To charge, a robotic mower drives nose first into a dock whose sprung jaws grip upright contacts 1.5 mm thick, 160 mm above the ground. Design that contact; 60,000 a year are needed. Coordinates start on the ground under the front axle, x forward. The sloping nose falls from height 163 at x 162 to 147 at x 197 and has two slots there, 53 mm to each side of the centre line, each 35.8 mm long and 2 mm wide. Under the nose, 12 mm to the left of each slot at x 174, a boss ends at height 137.5 and takes a 2.9 mm screw from below, which also holds a ring terminal that is soldered to the contact. The contact carries 7 A at 21 V, is pushed backward with about 10 N at each docking, and stands in rain and fertiliser.

A bent strip is both contact and foot, so current passes no joint before the terminal. Brass C260 conducts well and bends without cracking; nickel plating keeps the surface clean in the rain. But ammonia from fertiliser cracks this brass where bending leaves it stressed, and thin plating has pores, so the contacts are stress-relieved for an hour at 260 °C after the bend and before plating. Blanking, coining and one bend suit 60,000 pieces.

The jaws fix the thickness at 1.5 mm. The upright part fills the slot from x 162 to 197 with 0.4 mm to spare at each end. The foot's screw takes the docking push. Its top rises to height 168, some 15 mm above the nose, and slopes at front and back. These slopes don't part the jaws, though: a square front edge would butt against any that stand less than 1.5 mm open. So it has a bevel of 0.4 mm on both faces, coined before the bend, which leaves 0.7 mm to enter and leads them on. The corners have a 2 mm radius.

The foot turns 90° to the left with an inner radius of 1.5 mm, equal to the thickness. It lies under the boss, with a 3.3 mm hole 12 mm from the upright. Both contacts turn the same way, so one tool makes them all.

CAD program (build123d, mm):

```python
"""Charging fin. Upright in its own mid-plane y = 0, with its foot toward +Y (left); x and z are the mower's. Stress-relieved between bend and plating."""

import math
from build123d import *

DRAFT = 1
SMALL_CLEAR = 3.3
FIN_T = 1.5
FIN_FOOT = 136
FIN = [(162, 160), (183, 168), (190, 166), (197, 149)]  # (x, z) of its edge
FIN_SCREW = (174, 12)  # x, and how far beside the fin
FIN_KNEE, FIN_FOOT_END, FIN_TOE, FIN_CORNER = FIN_FOOT + 2 * FIN_T, 186, 18, 2
FIN_BEVEL = 0.4  # on both faces of the front edge, to part the dock's jaws


def lean(height, degrees=DRAFT):
    return abs(height) * math.tan(math.radians(degrees))


def post(x, y, z0, z1, d, draft=0.0, at=Plane.XY):
    """A round post of diameter d at z0 that widens toward z1 by the draft."""
    plane = Plane((x, y, z0), x_dir=(1, 0, 0), z_dir=(0, 0, z1 - z0))
    end = d / 2 + math.copysign(lean(z1 - z0, draft), draft)
    return at * (Solid.make_cone(d / 2, end, abs(z1 - z0), plane) if draft else Solid.make_cylinder(d / 2, abs(z1 - z0), plane))


def fin_outline():
    """The upright part, as (x, z) from the top of the bend."""
    return [(FIN[0][0], FIN_KNEE), *FIN, (FIN[-1][0], FIN_KNEE + 6), (FIN_FOOT_END, FIN_KNEE + 4), (FIN_FOOT_END, FIN_KNEE)]


half = FIN_T / 2
with BuildPart() as fin:
    with BuildSketch(Plane.YZ.offset(FIN[0][0])) as angle:
        Polygon((-half, FIN_FOOT), (FIN_TOE, FIN_FOOT), (FIN_TOE, FIN_FOOT + FIN_T), (half, FIN_FOOT + FIN_T), (half, FIN_KNEE), (-half, FIN_KNEE), align=None)
        fillet(angle.vertices().sort_by_distance((half, FIN_FOOT + FIN_T))[0], FIN_T)
        fillet(angle.vertices().sort_by_distance((-half, FIN_FOOT))[0], 2 * FIN_T)
    extrude(amount=FIN_FOOT_END - FIN[0][0])
    fillet(fin.edges().filter_by(Axis.Z).group_by(Axis.Y)[-1], FIN_CORNER)
    with BuildSketch(Plane.XZ) as upright:
        Polygon(*reversed(fin_outline()), align=None)
        fillet(upright.vertices().filter_by(lambda v: v.Y > FIN_KNEE + 1), FIN_CORNER)
    extrude(amount=half, both=True)
    (x0, z0), (x1, z1) = FIN[-2:]
    with BuildSketch(Plane(((x0 + x1) / 2, 0, (z0 + z1) / 2), x_dir=(0, 1, 0), z_dir=(x1 - x0, 0, z1 - z0))):  # across the front edge: all that lies outside its bevels
        Polygon((half + 1, -FIN_BEVEL - 1), (half + 1, 1), (-half - 1, 1), (-half - 1, -FIN_BEVEL - 1), (0, half - FIN_BEVEL), align=None)
    extrude(amount=math.dist(*FIN[-2:]) / 2 + 2, both=True, mode=Mode.SUBTRACT)
    add(post(*FIN_SCREW, FIN_FOOT, FIN_KNEE, SMALL_CLEAR), mode=Mode.SUBTRACT)

result = fin.part
```
